A drone's battery is strapped onto a flat plate, and slides on it. Please give it something to sit on that grips, and that keeps it off the screw heads.

From the aircraft's centre, y rearward: the pack is 40 wide and lies from y = -86 to 46. The straps are 20 wide and pull it down at y = -57.5 and 12.8. Under the pack the plate is 26.8 wide at its narrowest. Screw heads, 5.7 across and 1.65 high, stand at (±15.7, -85.5) and (±12, ±36). Power leads come up through a window that starts at y = 41.6; leave it open.

The pack weighs 0.52 kg and presses down with up to 70 N in a hard climb. Sun, damp and daily battery changes. 1,000 a year.

Grip, weather and a flat shape point to rubber sheet. EPDM stands sun and damp, and self-adhesive sheet cut on a steel-rule die needs only a cheap tool and no fasteners.

It is 4 mm thick, so the pack stands 2.35 above the screw heads; the straps and the 70 N squeeze it only slightly over such an area.

The pad is one piece, 26 wide and 110 long, from y = -78 to 32. It stays within the plate's narrowest part and lies under both straps, where the pack is pressed down hardest. At y = -36 it narrows to 17 mm and passes between two screw heads with 0.65 to spare on each side. It ends 1.15 mm before the heads at y = 36, and so leaves the window for the leads open.

Corners are rounded to 2 or 3 mm, so they don't start to peel.

CAD program (FreeCAD, mm):

```python
"""Battery pad."""

import math
import FreeCAD as App
import Part
from FreeCAD import Vector

PAD_T = 4
PAD_EDGE = [(13, -78, 3), (13, -44, 2), (8.5, -40.5, 2), (8.5, -31.5, 2), (13, -28, 2), (13, 32, 3)]  # under both straps, clear of the screw heads


def both_sides(half):
    return half + [(-x, y, r) for x, y, r in reversed(half) if x]


def outline(corners):
    """A polygon with a radius at each corner."""
    points, bends = [Vector(x, y, 0) for x, y, _ in corners], []
    for k, (corner, (_, _, radius)) in enumerate(zip(points, corners)):
        back = (points[k - 1] - corner).normalize()
        ahead = (points[(k + 1) % len(points)] - corner).normalize()
        half = back.getAngle(ahead) / 2
        reach, sag = radius / math.tan(half), radius / math.sin(half) - radius
        bends.append((corner + back * reach, corner + (back + ahead).normalize() * sag, corner + ahead * reach))
    edges = []
    for k, bend in enumerate(bends):
        edges.append(Part.LineSegment(bends[k - 1][2], bend[0]).toShape())
        edges.append(Part.Arc(*bend).toShape())
    return Part.Face(Part.Wire(edges))


result = outline(both_sides(PAD_EDGE)).extrude(Vector(0, 0, PAD_T))
Part.show(result)
```
